Two 5 mm leads leave a patrol robot's body through a rubber grommet in the flat top of its neck's foot, and this part must press the grommet until it seals and grips them. The grommet sits in an 18 mm seat and stands 1 mm proud of the surface before it is pressed; above that rises a 14 mm nose, 5 mm high from the surface, which must stay free so that water runs off round the leads. The foot has M3 threads 15 mm to each side of the grommet's centre. Rain falls on it directly, and 50 a year are needed.

All the work is done by a flat face drawn down evenly, so this is a plain laser-cut plate of 3.04 mm 5052 sheet, tumbled and powder-coated.

The centre hole is cut at 14.2 mm, 0.1 mm clear of the nose all round. A powder coat of about 0.07 mm leaves some 0.03 mm of that, which is enough for soft rubber to pass, while a ring of rubber 2 mm wide stays trapped under the plate. When the plate lies flat on the foot, the grommet has been squeezed by its full 1 mm. The setting is therefore the same each time and doesn't depend on the fitter's hand. The nose still stands 1.8 mm above the coated plate.

The outline is a slot shape, 42 x 24 mm, which leaves 6.2 mm of metal between the centre hole and each 3.4 mm screw hole. Two screws opposite each other pull evenly on both sides, and the sheet is thick for a 30 mm span, so it stays flat over the rubber.

The part in CadQuery (millimetres):

```python
"""Port plate. Screwed down onto the foot, it squeezes the grommet, which then seals and grips both leads.
It is drawn where it stands on the robot: the foot's surface is z = 612, and the grommet's centre x = 40, y = 46."""

import cadquery as cq


def grid(us, vs):
    return [(u, v) for u in us for v in vs]


def pair(half, centre=0):
    return (centre - half, centre + half)


SHEET = 3.04
CLEAR = {3: 3.4, 4: 4.5, 5: 5.5, 6: 6.6}  # ISO 273 medium
DECK_Z = 600
FOOT_T = 12
FOOT_PORT = (40, 46)
PORT_NOSE = (14, 5)
PORT_PLATE, PORT_SCREWS = (42, 24), grid(pair(15, FOOT_PORT[0]), [FOOT_PORT[1]])


plate = (
    cq.Workplane("XY", origin=(0, 0, DECK_Z + FOOT_T))
    .pushPoints([FOOT_PORT])
    .slot2D(*PORT_PLATE)
    .pushPoints([FOOT_PORT])
    .circle(PORT_NOSE[0] / 2 + 0.1)
    .pushPoints(PORT_SCREWS)
    .circle(CLEAR[3] / 2)
    .extrude(SHEET)
)

result = plate
```
